Sliding jaw for a pneumatic gripper that loads machine tools. Datum: gripper axis at the guide's floor, y outward, z up, jaw closed; mm.
- Moves 4 outward in a hard-anodised slot 12.8 wide, guide 22 x 4.5 above z 0 with 0.6 chamfers where its roof meets the slot, slot floor at z −16.5.
- A steel T-rib drives it: 8 wide, 3 thick, on a 3.6 web, leaning 35° inward going up. Its underside crosses z 0 at y 11.2. It enters from above.
- Finger on top: M6 at y 26.5 between two 4 x 12 pins, 20 apart, 6.5 out. Body top at z 14.5.
- Cover at z 13, out to y 11.4.
- 5 mm switches look sideways at y 19, z −10 (steel when closed only) and y 30.5, z −9 (when open only).
- Dust block below, outside y 28.5, M3 at y 33.
- 1,150 N outward, 25 above the finger face.
- Radius 40 when closed. 800 a year.

The load and the sliding faces call for case-hardened 16MnCr5. The jaw is milled, hardened, then ground on the guide faces, recess and pin holes.

Neck and flanges are 12.72 and 21.5 x 4.42 mm, which leaves 0.08 mm in width and height before the slot is anodised. The finger face, at z 15, stands 0.5 mm above the body so that a finger can't rub.

The T-recess is 8.4 mm wide, behind 3 mm lips that the rib pulls on. It leaves only 2 mm of wall on each side of the hook, the jaw's most loaded place. A funnel in the nose's top catches the rib at assembly. The nose is cut down to z 12 and runs under the cover.

The hook's square front edge at y 17.5 covers most of the first switch when closed and just clears it after 4 mm. Its back, at y 28.5, covers most of the second when open and only 0.5 mm of it when closed.

The pins press 5.5 mm deep onto shoulders, with 1.6 mm vents below.

CAD program (CadQuery, mm):

```python
"""Jaw. Origin: on the gripper's axis with the jaw closed, level with the underside of the flanges."""

import math
import cadquery as cq

SLOT_W = 12.8
GUIDE_W = 22
GUIDE_H = 4.5
CLOSED_SENSOR_Y = 19
RAMP_ANGLE = 35
GUIDE_PLAY, FLANGE_GAP = 0.08, 0.5
JAW_W, FLANGE_W, FLANGE_H = SLOT_W - GUIDE_PLAY, GUIDE_W - FLANGE_GAP, GUIDE_H - GUIDE_PLAY
JAW_H, JAW_R, JAW_INNER, NECK_ROUND = 15, 39.9, 12, 0.7
JAW_NOSE, NOSE_H, NOSE_LEAD = 2.5, 12, 0.7  # one bevel leads the neck into the slot and sweeps the flanges back
HOOK_W, HOOK_H, HOOK_BACK = 12.4, 12.5, 28.5
FLAG_Y, FLAG_TOP = CLOSED_SENSOR_Y - 1.5, -5  # the hook's square front edge, which crosses the face of the 'closed' switch
FINGER_Y, FINGER_SCREW_D, FINGER_SINK, DOWEL_PITCH = 26.5, 6, 7, 20  # finger face: M6 between two dowels
FINGER_THREAD = 8
DOWEL_D, DOWEL_L, DOWEL_OUT = 4, 12, 6.5
VENT_D = 1.6  # lets the air out from under a pressed dowel, which stops on the shoulder round it
DOWEL_YS = (FINGER_Y - DOWEL_PITCH / 2, FINGER_Y + DOWEL_PITCH / 2)
RAMP_FOOT = 7.5  # where the lips' face meets the jaw's datum plane
RAMP_COS, RAMP_SIN = math.cos(math.radians(RAMP_ANGLE)), math.sin(math.radians(RAMP_ANGLE))
LIP_T = 3
RIB_T = 3
RAMP_PLAY = 0.05
LIP_GAP = 5
RIB_W = 8
SIDE_PLAY = 0.2
RECESS_W, RECESS_DEPTH = RIB_W + 2 * SIDE_PLAY, LIP_T + RIB_T + 2 * RAMP_PLAY
LIP_END = 10.5  # so far down the ramp, the recess runs on without lips
FUNNEL_Y, FUNNEL_DEPTH, FUNNEL_ROUND = 7.3, 1, 1.5  # chamfered mouth of the recess, in the top of the jaw's nose
BLOCK_SCREW_D = 3
BLOCK_SCREW_Y = 33
BLOCK_THREAD = 5
PITCH = {3: 0.5, 4: 0.7, 5: 0.8, 6: 1}
EDGE, BREAK = 0.5, 0.3  # lead-in chamfer, broken edge


def tan(angle):
    return math.tan(math.radians(angle))


def ramp_plane(z=0):
    """The face of the +Y jaw's lips, for a piece whose jaw datum lies at z: Y runs up the ramp, Z out of the jaw."""
    return cq.Plane(origin=(0, RAMP_FOOT, z), xDir=(1, 0, 0), normal=(0, -RAMP_COS, -RAMP_SIN))


def drill_depth(thread, pitch):
    return thread + 3 * pitch


def turned(profile):
    return cq.Workplane("XZ").polyline(profile).close().revolve(360, (0, 0, 0), (0, 1, 0))


def dowel_seat(d, depth, vent):
    """The room of a pressed dowel below z = 0: a countersunk hole with a flat shoulder, and a vent that runs on."""
    return turned([(0, 0), ((d + EDGE) / 2, 0), (d / 2, -EDGE / 2), (d / 2, -depth), (VENT_D / 2, -depth), (VENT_D / 2, -depth - vent),
                   (0, -depth - vent - VENT_D / 2 * tan(20))])


def tapped(d, thread, mouth=0):
    """The room of a blind thread below z = 0, with its tap drill running on."""
    core, depth = (d - PITCH[d]) / 2, drill_depth(thread, PITCH[d])
    lead = [(mouth / 2, 0), (d / 2, (d - mouth) / 2)] if mouth else [(d / 2, 0)]
    return turned([(0, 0), *lead, (d / 2, -thread), (core, -thread), (core, -depth), (0, -depth - core * tan(20))])


ramp, long, tip = ramp_plane(), 2 * JAW_R, JAW_W / 2 - NOSE_LEAD
jaw = (
    cq.Workplane("XZ", origin=(0, JAW_NOSE, 0))
    .lineTo(FLANGE_W / 2, 0)
    .lineTo(FLANGE_W / 2, FLANGE_H)
    .lineTo(JAW_W / 2 + NECK_ROUND, FLANGE_H)
    .tangentArcPoint((-NECK_ROUND, NECK_ROUND))
    .lineTo(JAW_W / 2, JAW_H)
    .lineTo(0, JAW_H)
    .mirrorY()
    .extrude(-JAW_R)
    .intersect(cq.Workplane("XY").circle(JAW_R).extrude(JAW_R, both=True))
)

# The bevelled nose runs under the cover, and has the funnel for the wedge's rib in its top
jaw = jaw.cut(
    cq.Workplane("XY", origin=(0, 0, NOSE_H)).box(FLANGE_W, JAW_INNER, JAW_H, centered=(True, False, False))
)
jaw = jaw.faces(">Z").edges().chamfer(BREAK)
bevel = (
    cq.Workplane("XY")
    .polyline([(tip, JAW_NOSE), (FLANGE_W, JAW_NOSE), (FLANGE_W, JAW_NOSE + FLANGE_W - tip)])
    .close()
    .extrude(JAW_H)
)
jaw = jaw.cut(bevel).cut(bevel.mirror("YZ"))
funnel = cq.Sketch().rect(RECESS_W, 2 * FUNNEL_Y).vertices().fillet(FUNNEL_ROUND)
jaw = jaw.cut(cq.Workplane("XY", origin=(0, 0, NOSE_H)).placeSketch(funnel).extrude(-FUNNEL_DEPTH))
jaw = jaw.cut(cq.Workplane("XY", origin=(0, 0, NOSE_H - EDGE)).placeSketch(funnel).extrude(EDGE, taper=-45))

# The hook hangs in the lower slot; its lower part, square at both ends, is the flag for the switches
jaw = jaw.union(
    cq.Workplane("YZ")
    .polyline([(JAW_NOSE, 0), (HOOK_BACK, 0), (HOOK_BACK, -HOOK_H), (FLAG_Y, -HOOK_H), (FLAG_Y, FLAG_TOP), (JAW_NOSE, FLAG_TOP)])
    .close()
    .extrude(HOOK_W / 2, both=True)
)

# Ramp with the T-recess for the wedge's rib; its corners stay square, as the T-slot cutter leaves them
jaw = (
    jaw.cut(cq.Workplane(ramp).rect(long, long).extrude(long))
    .cut(cq.Workplane(ramp).rect(LIP_GAP, long).extrude(-LIP_T))
    .cut(cq.Workplane(ramp).center(0, -LIP_END - long / 2).rect(RECESS_W, long).extrude(-LIP_T))
    .cut(cq.Workplane(ramp).workplane(offset=-LIP_T).rect(RECESS_W, long).extrude(LIP_T - RECESS_DEPTH))
)

jaw = jaw.cut(tapped(FINGER_SCREW_D, FINGER_THREAD, FINGER_SINK).translate((0, FINGER_Y, JAW_H)))
for y in DOWEL_YS:
    jaw = jaw.cut(dowel_seat(DOWEL_D, DOWEL_L - DOWEL_OUT, JAW_H).translate((0, y, JAW_H)))
jaw = jaw.cut(
    tapped(BLOCK_SCREW_D, BLOCK_THREAD).rotate((0, 0, 0), (1, 0, 0), 180).translate((0, BLOCK_SCREW_Y, 0))
)

result = jaw
```
